A wheel's fixed axle lies in an open groove under an aluminium block and has to be held there without play, yet come out for service. The axle is 17 mm thick with two flats 14 mm apart, the upper one against the groove's floor; the block is 30 mm long along the axle and 42 mm wide, its underside lies 0.3 mm above the lower flat, and it has two M6 threads 14.5 mm to each side of the axle's centre. The wheel tips the axle with up to 39 N m and twists it with up to 16 N m. The unit moves up into a chassis slot 50 mm wide, and a turning cover runs 3 mm beyond the block's outer end. Indoor use, 4,000 a year.

This is a flat bar across the groove, so I laser cut it from 12 mm S235 and zinc plate it. Nothing needs milling: the sheet's own face bears on the axle's lower flat. The block stands 0.3 mm clear, so the two M6 screws squeeze the axle and not the block.

The tipping moment acts over about 20 mm of the seat, 39 / 0.02 = 1.95 kN, and the twist over the 9.6 mm wide flat, 16 / 0.0096 = 1.7 kN. Taken together in the middle of the 29 mm between the screws, 3.6 kN gives 26 N m. On a 29 x 12 mm section of 696 mm³ that is 38 MPa, before the screws' own preload.

That preload is the larger load, and it sets the thickness. At the usual 10 N m an M6 screw of class 8.8 pulls with about 8.3 kN; 16.7 kN from the two gives 121 N m. In an 8 mm bar, with 309 mm³, that would be 390 MPa, where S235 yields at 235 MPa. At 12 mm the preload gives 174 MPa, and 211 MPa even with the wheel's whole 3.6 kN on top. M6 x 25 screws reach 12.7 mm into the block.

It is 29 mm long, 1 mm less than the block, so it stays away from the turning cover. At 44 mm wide it passes the chassis slot with 3 mm on each side. The holes are 6.6 mm.

The model, in CadQuery:

```python
"""Axle clamp."""

import cadquery as cq

CLEAR = {3: 3.4, 4: 4.5, 5: 5.5, 6: 6.6, 8: 9}  # clearance holes by screw
SLIDER_T = 30
CLAMP_T = 12  # for the screws' preload
CLAMP_W = 44
CLAMP_SCREW_Y = 14.5

clamp = (
    cq.Workplane("XY")
    .rect(SLIDER_T - 1, CLAMP_W)
    .extrude(CLAMP_T)
    .edges("|Z")
    .fillet(3)
    .faces(">Z")
    .workplane(origin=(0, 0, CLAMP_T))
    .pushPoints([(0, -CLAMP_SCREW_Y), (0, CLAMP_SCREW_Y)])
    .hole(CLEAR[6])
)

result = clamp
```
